Two free-swivelling casters carry the tail of a robotic mower across soft, wet lawn. Design their wheel.

The axle is a fixed 8 mm rod, 45 mm above the ground. Two 608 bearings (22 mm outside, 7 mm wide) run on it. Their outer faces are 34 mm apart, with a 20 mm spacer between the inner rings. The bearings must stay in the wheel.

The rod's upright leg passes 26 mm from the wheel's middle plane. As the caster swings round, ribs under the battery pass 47.7 mm from the axle's centre line.

Normally each wheel carries 10 to 20 N, but someone may set the mower down on one wheel, 93 N. It should leave no track and turn without digging in. Make 40,000 a year.

Soft ground asks for width. I make the wheel 36 mm wide, which leaves 8 mm to the rod's leg, and 45 mm in radius, which leaves 2.7 mm to the ribs overhead. The tread is crowned: it falls by 1.8 mm to each side, so the edges do not cut in when the caster swivels.

At these loads a separate tyre earns nothing. One moulding in PBT-GF30 does the job, stiff and stable in the wet.

To keep the walls even, the wheel is a rim 2 to 4 mm thick, a central web of 3.4 mm and a hub with about 3 mm round the bearings. Twelve ribs on each side tie rim to hub. Both halves are alike, so the mould parts in the middle of the tread.

Each bearing sits 7 mm deep against a shoulder, which sets the 20 mm between them. The seats are larger in radius than the bearings, by 0.05 mm at the shoulder and, with the draft, 0.12 mm at the mouth. That is room for glue, so the plastic hub is not under constant stress.

The model, in build123d:

```python
"""Caster wheel, drawn lying flat: the axle runs along z, and z = 0 is the wheel's middle plane."""

import math
from build123d import *

LEAD_IN = 0.4
WALL_R = 1.5
GLUE_LINE = 0.05
CASTER_R = 45
CASTER_W = 36
CASTER_BEARING_D = 22
CASTER_BEARING_W = 7
CASTER_HUB_W = 34


def slope(degrees):
    return math.tan(math.radians(degrees))


def polar(r, degrees):
    return r * math.cos(math.radians(degrees)), r * math.sin(math.radians(degrees))


def bar(a, b, width, r=None):
    """The outline of a rib or lug from a to b, with round ends."""
    u = (Vector(*b) - Vector(*a)).normalized() * (width / 2)
    n = Vector(-u.Y, u.X)
    return [(p.X, p.Y, r or 0.45 * width) for p in (Vector(*a) - u - n, Vector(*b) + u - n, Vector(*b) + u + n, Vector(*a) - u + n)]


def outline(corners, grow=0, z=0):
    """A wire through corners x, y, radius, listed anticlockwise, moved outward by grow."""
    spots, arcs = [Vector(x, y, z) for x, y, _ in corners], []
    for i, p in enumerate(spots):
        u, v = (p - spots[i - 1]).normalized(), (spots[(i + 1) % len(spots)] - p).normalized()
        a, b, r = Vector(u.Y, -u.X), Vector(v.Y, -v.X), math.copysign(corners[i][2], u.cross(v).Z)
        centre = p - (a + b) * (r / (1 + a.dot(b)))
        arcs.append([centre + n * (r + grow) for n in (a, (a + b).normalized(), b)])
    return Wire([e for i, arc in enumerate(arcs) for e in (Edge.make_three_point_arc(*arc), Edge.make_line(arc[2], arcs[(i + 1) % len(arcs)][0]))])


def block(corners, z0, z1, grow=0, draft=1):
    """An outline at z0, drawn to z1; it narrows on the way by the draft."""
    return Solid.make_loft([outline(corners, grow, z0), outline(corners, grow - abs(z1 - z0) * slope(draft), z1)], ruled=True)


def rib(a, b, tip, root, thick=2):
    """A rib that is so thick at its tip."""
    return block(bar(a, b, thick), tip, root, draft=-0.6)


def sharp_edges(shape, way=-1):
    """A solid's sharp edges: the hollow ones (-1) or those that stand out (1)."""
    sides = {}
    for face in shape.faces():
        for edge in face.edges():
            sides.setdefault(edge, []).append((face.normal_at(edge @ 0.5), edge % 0.5))
    return ShapeList(edge for edge, s in sides.items() if len(s) == 2 and way * s[0][0].cross(s[1][0]).dot(s[0][1]) > 0.4)


def inside_corners(shape, among=None, but=()):
    """Those among some edges, or all; but not those that lie level at the heights given."""
    return sharp_edges(shape).filter_by(lambda e: (among is None or e in among) and not any(all(abs((e @ t).Z - z) < 0.01 for t in (0, 0.5, 1)) for z in but))


half, hub, seat_r = CASTER_W / 2, CASTER_HUB_W / 2, CASTER_BEARING_D / 2
with BuildPart() as p:
    with BuildSketch(Plane.XZ):
        with BuildLine():
            ThreePointArc((CASTER_R, 0), (CASTER_R - 0.5, half / 2), (CASTER_R - 1.8, half))
            Polyline((CASTER_R - 1.8, half), (CASTER_R - 4, half), (CASTER_R - 4.2, 1.7), (seat_r + 3, 1.7), (seat_r + 2.8, hub), (seat_r + LEAD_IN, hub), (seat_r + GLUE_LINE + 0.07, hub - LEAD_IN),
                     (seat_r + GLUE_LINE, hub - CASTER_BEARING_W), (seat_r - 1, hub - CASTER_BEARING_W), (seat_r - 1.1, 0), (CASTER_R, 0))
        make_face()
    revolve(axis=Axis.Z)
    add([rib(polar(seat_r + 2.2, a), polar(CASTER_R - 3.5, a), half - 2, 0, 2) for a in range(15, 360, 30)])
    fillet(inside_corners(p.part, but=[half - 2, hub - CASTER_BEARING_W]), WALL_R)
    mirror(about=Plane.XY)

result = p.part
```
